Between a table tennis robot's support lip and the painted table top lies a soft layer, which this part provides. It must keep the lip from marking the paint and from sliding.

- The lip's underside is flat, 88.6 mm wide at the root, about 1 mm less farther out, and 73.5 mm long, with its two far corners rounded to a radius of 35 mm.
- Up to 100 N presses on it, mostly along the table's edge at the lip's root.
- It stays on the lip when the robot is lifted off and folded.
- At most 3 mm thick, since it takes room from the gap for the table top.
- Indoor use, 10,000 pieces a year.

Grip without marks calls for rubber, and a flat shape of even thickness can be die-cut from sheet with a simple steel-rule tool; a mould would add nothing.

I take 2 mm. That cushions the edge and leaves a millimetre of the allowed room. The outline follows the lip's sides to within 0.3 mm: it is 88 mm wide and 72.5 mm long, a millimetre shorter than the lip. The far corners repeat the lip's 35 mm radius, and the root corners have 2 mm.

Glue over the whole face holds it. The load presses it on, and holes for fasteners would bring hard heads near the paint.

CAD program (FreeCAD, mm):

```python
"""Lip pad."""

import FreeCAD as App
import Part
from FreeCAD import Vector

MOUNT_HALF = 44.5
BLOCK_TOP = 29.5
LIP_TOP = 103
LIP_R = 35
PAD_T = 2


def upright_edges(shape, y):
    """The edges along z that stand at y."""
    return [
        e for e in shape.Edges
        if abs(e.CenterOfMass.z - PAD_T / 2) < 1e-4 and abs(e.CenterOfMass.y - y) < 1e-4
    ]


def make_lip_pad():
    half = MOUNT_HALF - 0.5
    height = LIP_TOP - BLOCK_TOP - 1
    pad = Part.makeBox(2 * half, height, PAD_T, Vector(-half, 0, 0))
    pad = pad.makeFillet(LIP_R, upright_edges(pad, height))
    return pad.makeFillet(2, upright_edges(pad, 0))


result = make_lip_pad()
Part.show(result)
```
